A triangular plate on the side of a tracked robot carries the upper end of a shock absorber. Three posts hold the plate off the hull's side plate. Design the post.

Its inner end stands on a 10 mm round pad with an M4 thread in the middle. Its outer end meets the triangular plate 19 mm away, where the plate's corner is rounded to 8 mm radius about the same screw. One M4 screw passes through plate and post into the pad. The shock pushes parallel to the plate with up to 340 N, and much of it may land on one post. It gets wet and muddy. We use thirty a year.

The screw does the holding, so the post can be a plain tube with square ends, 19 mm long. I turn it from 6061 bar and anodise it.

The bore is 4.5 mm, to clear the M4 screw. At 8 mm outside it stands fully on the 10 mm pad, with 1 mm to spare all round.

If one post takes the whole push, held square at both ends, it bends with 340 × 19 / 2 = 3,230 N mm. The tube's section modulus is 45 mm³, which gives 71 MPa, well within what 6061-T6 bears.

The outer edges have a 0.3 mm chamfer. Both ends are alike, so it can't be fitted the wrong way round.

The part in build123d (millimetres):

```python
"""Triangle post."""

from math import atan2, cos, degrees, radians, sin
from build123d import *

def polar(r, angle, centre=(0, 0)):
    return centre[0] + r * cos(radians(angle)), centre[1] + r * sin(radians(angle))


def bearing_of(a, b):
    return degrees(atan2(b[1] - a[1], b[0] - a[0]))


CLEAR = {2.5: 2.9, 3: 3.4, 4: 4.5, 5: 5.5, 6: 6.6, 8: 9, 10: 10.5}
H_PAD = 12.5
H_SHOCK = 22
H_FRONT_SHOCK = 44
TRIANGLE_T = 3
POST_D = 8
H_TRIANGLE = H_FRONT_SHOCK - (H_SHOCK - H_PAD) - TRIANGLE_T


def bevelled(points):
    """An outline whose points may carry a chamfer as their third number."""
    result = []
    for before, point, after in zip(points[-1:] + points[:-1], points, points[1:] + points[:1]):
        result += [polar(point[2], bearing_of(point, other), point) for other in (before, after)] if len(point) > 2 else [point]
    return result


def half_section(points):
    """The sketch that a turned piece is revolved from: radius, height and perhaps a chamfer."""
    with BuildSketch(Plane.XZ) as sketch:
        Polygon(*bevelled(points), align=None)
    return sketch.sketch


def sleeve_section(outside, bore, length, edge=0):
    corner = (edge,) if edge else ()
    return [(bore / 2, 0), (outside / 2, 0, *corner), (outside / 2, length, *corner), (bore / 2, length)]


def sleeve(*sizes):
    with BuildPart() as part:
        revolve(half_section(sleeve_section(*sizes)), Axis.Z)
    return part.part


TRIANGLE_POST = (POST_D, CLEAR[4], H_TRIANGLE - H_PAD, 0.3)

result = sleeve(*TRIANGLE_POST)
```
